Fixed part of a small outer-rotor motor that drives a propeller directly. Heights are in mm above the arm that it is screwed to.

- Four M3 screws come up through the arm on a 16 mm circle and reach 3 mm into this part.
- The stator has an 11 mm bore, is 6 mm high, and sits with its underside at 5.1. Its coils hang down to 3.9, between radii of 7 and 10.5.
- Two bearings, 4 x 9 x 4, occupy 2 to 6 and 7.5 to 11.5. The shaft's end screw is fitted from below, through the centre.
- Three wires leave along the arm, midway between two screws.
- Thrust 13 N upward, torque up to 0.15 N m, up to 41,000 rpm unloaded, frequent crashes. The winding's heat must get out.
- The rotor's air gap is under 0.2 mm, so stator and bearings must share one axis.
- 2,000 a year.

Because the air gap is so small, bearing seats and stator seat belong in one piece, turned on one axis, with both bearing seats bored in one clamping. Aluminium 7075-T6 gives strong threads in thin feet and leads the winding's heat out to the feet.

The tube has to fit between a 9 mm bearing and an 11 mm stator bore. I make it 10.96 mm outside, for glue, and 8.99 mm inside, for a light press, which leaves a wall of about 1 mm. A step bored to 8 mm separates the bearings and takes thrust from below. The stator rests on a 12.6 mm shoulder. On the glue, 0.15 N m is 27 N over 207 mm², or 0.13 MPa.

The feet are milled as a cross, 6 mm wide, so the wires pass between two of them. At 3.5 mm high they hold the full 3 mm of screw and stay 0.4 mm under the coils.

The model, in OpenSCAD:

```openscad
// Motor base.

$fn = 96;

M3 = 3;
MOTOR_PCD = 16;
STATOR_Z = 5.1;
TUBE_D = 11;
GLUE_GAP = 0.04;
BEARING_D = 9;
BEARING_W = 4;
BEARING_Z = [2, 7.5];
BEARING_SEAT = BEARING_D - 0.01;
STEP_BORE = 8;
TUBE_TOP = BEARING_Z[1] + BEARING_W;
FOOT_H = 3.5;
FOOT_W = 6;
BASE_HUB_D = 14;
SHOULDER_D = 12.6;
FOOT_FILLET = 2;
LEAD_IN = 0.3;
eps = 0.01;

lower = BEARING_Z[0];
upper = BEARING_Z[1];
tube = (TUBE_D - GLUE_GAP) / 2;
seat = BEARING_SEAT / 2;

module slot(length, width) {
    hull()
        for (x = [-length / 2, length / 2])
            translate([x, 0]) circle(d = width);
}

module feet() {
    offset(r = -FOOT_FILLET) offset(delta = FOOT_FILLET)
        union() {
            circle(d = BASE_HUB_D);
            for (angle = [45, -45])
                rotate(angle) slot(MOTOR_PCD, FOOT_W);
        }
}

module shoulder_and_tube() {
    rotate_extrude()
        polygon([
            [0, 0], [SHOULDER_D / 2, 0], [SHOULDER_D / 2, STATOR_Z],
            [tube, STATOR_Z], [tube, TUBE_TOP - LEAD_IN],
            [tube - LEAD_IN, TUBE_TOP], [0, TUBE_TOP]
        ]);
}

module bearing_bore() {
    rotate_extrude()
        polygon([
            [0, -eps], [seat + LEAD_IN, -eps], [seat + LEAD_IN, 0],
            [seat, LEAD_IN], [seat, lower + BEARING_W],
            [STEP_BORE / 2, lower + BEARING_W], [STEP_BORE / 2, upper],
            [seat, upper], [seat, TUBE_TOP - LEAD_IN],
            [seat + LEAD_IN, TUBE_TOP], [seat + LEAD_IN, TUBE_TOP + eps],
            [0, TUBE_TOP + eps]
        ]);
}

module motor_holes() {
    for (k = [0:3])
        rotate(45 + 90 * k)
            translate([MOTOR_PCD / 2, 0, -eps])
                cylinder(d = M3, h = FOOT_H + 2 * eps);
}

difference() {
    union() {
        linear_extrude(FOOT_H) feet();
        shoulder_and_tube();
    }
    bearing_bore();
    motor_holes();
}
```
